- Datum: the joint with the flange above. All depths run down from it.
- The part holds the stator, the rear bearing and the encoder of a 400 W hollow motor in a robot's column.
- Flange: 96 mm recess, 2 mm deep, four M3 threads on a 90 mm circle at 45, 135, 225 and 292.5°.
- Stator: 76 mm across, core from 11 to 37 mm deep. Its windings are 71 mm across and reach 45 mm.
- Bearing 35 × 47 × 7, from 49 to 56 mm deep, with a 1.5 mm wave spring under it that must be able to push it upward.
- Encoder: face at 60 mm, with a 47 mm centring recess 2.5 mm deep and two M3 screws on a 54 mm circle at 90 and 270°.
- Motor leads, 5 mm thick, leave at 0°, 32.5 mm from the axis.
- The column narrows to 89 mm across.
- Torque: about 4 N m peak. 1,000 a year.

The stator's air gap and the encoder both depend on the bearing's axis, so I turn all the seats in one 6061-T6 housing. Aluminium also carries the motor's heat outward.

The wall round the stator is 3 mm, which makes the body 82 mm across and leaves 3.5 mm of air at the column's narrowest place. The stator is bonded in the 76 mm bore, against a ledge where the bore steps down to 73 mm. That still clears the windings by 1 mm all round.

The 47 mm bearing seat is 8.5 mm long, for bearing and spring together. It has no interference, so the spring can move the outer ring and take up the play.

The 11 mm end wall gives the encoder screws 7 mm of thread. A 46.96 mm pilot, 2 mm high, centres the encoder. The leads pass through a 6 mm hole. At the top, a 5 mm flange fits the 96 mm recess, and its uneven screw spacing sets the angle.

The part in FreeCAD (millimetres):

```python
"""J1 motor housing. z points up, and the joint with the flange above lies at z = -14."""

import math
import FreeCAD as App
import Part
from FreeCAD import Vector

FIT, LEAD_IN = 0.04, 0.5  # play of a spigot, taken off the shaft; chamfer of mouths and ends
PITCH = {2.5: 0.45, 3: 0.5, 4: 0.7, 5: 0.8, 10: 1.5}
CLEARANCE = {2.5: 2.9, 3: 3.4, 4: 4.5, 5: 5.5, 10: 11}
DRILL_POINT = 140

journal = 40  # front bearing seat of the rotor shaft
stator = 76  # frameless motor: diameter, length of the stack
stack = 26

MOTOR_SCREW_ANGLES = (45, 135, 225, 292.5)  # uneven, so that the housing goes on one way only
FLANGE_T = 14
RECESS = 2
HOUSING_FLANGE_T = 5
STACK_Z, WINDING, REAR_WALL, SPRING_H = -25, 8, 11, 1.5
BEARING_RISE, BEARING_W = 12, 7  # 68 series: outside less bore, width

housing = stator + 6
housing_flange = stator + 20
housing_circle = stator + 14
rear_journal = journal - 5
encoder_circle = journal + 14
encoder_pilot = journal + 7
lead_r = stator / 2 - 5.5
stack_end = STACK_Z - stack
rear_wall = stack_end - WINDING - 4
rear_bearing = rear_wall - BEARING_W
housing_end = rear_wall - REAR_WALL


def polar(radius, angle):
    return radius * math.cos(math.radians(angle)), radius * math.sin(math.radians(angle))


def bolt_circle(diameter, count, start=0):
    return [polar(diameter / 2, start + 360 * k / count) for k in range(count)]


def slope(degrees):
    return math.tan(math.radians(degrees))


def steps(start, *lands, inside=False, edge=LEAD_IN):
    """Lathe contour as (diameter, z), from start through lands of (diameter, to z), with a chamfer on each free corner."""
    way, points = -1 if inside else 1, []
    for k, (d, end) in enumerate(lands):
        for z, along, other in ((start, 1, k - 1), (end, -1, k + 1)):
            rise = way * (d - lands[other][0]) / 2 if 0 <= other < len(lands) else 2 * edge
            c = min(edge, 0.6 * rise)
            points += [(d - way * 2 * c, z), (d, z + along * c)][::along] if c > 0 else [(d, z)]
        start = end
    return points


def turned(contour):
    """A turned piece, from its closed contour of (diameter, z)."""
    points = [Vector(d / 2, 0, z) for d, z in contour]
    section = Part.Face(Part.makePolygon(points + points[:1]))
    return section.revolve(Vector(0, 0, 0), Vector(0, 0, 1), 360)


UP = Vector(0, 0, 1)
DOWN = Vector(0, 0, -1)


def holes(spots, z, out, d, depth, kind="drill"):
    """Cutters for like holes: their mouths, the way out of them, diameter, full depth, and how they are made."""
    core, deep = (d - PITCH[d], depth + 2 * PITCH[d]) if kind == "tap" else (d, depth)
    contour = [(0, -deep - core / 2 / slope(DRILL_POINT / 2)), (core, -deep)]
    if kind == "tap":
        contour += [(core, -depth), (d, -depth)]
    tool = turned(contour + [(d, 0), (0, 0)])
    turn = App.Rotation(UP, out)
    return [tool.transformed(App.Placement(Vector(x, y, z), turn).toMatrix()) for x, y in spots]


low = housing_end - RECESS
outside = steps(low, (encoder_pilot - FIT, housing_end), (housing, -FLANGE_T - HOUSING_FLANGE_T),
                (housing_flange - FIT, -FLANGE_T))
inside = steps(low, (rear_journal + 5, rear_bearing - SPRING_H), (rear_journal + BEARING_RISE, rear_wall),
               (stator - 3, stack_end), (stator, -FLANGE_T), inside=True)

motor_screws = holes([polar(housing_circle / 2, angle) for angle in MOTOR_SCREW_ANGLES],
                     -FLANGE_T, UP, CLEARANCE[3], HOUSING_FLANGE_T + 1)
encoder_screws = holes(bolt_circle(encoder_circle, 2, 90), housing_end, DOWN, 3, 7, "tap")
motor_leads = holes([(lead_r, 0)], housing_end, DOWN, 6, REAR_WALL + 1)

result = turned(outside + inside[::-1]).cut(motor_screws + encoder_screws + motor_leads)
Part.show(result)
```
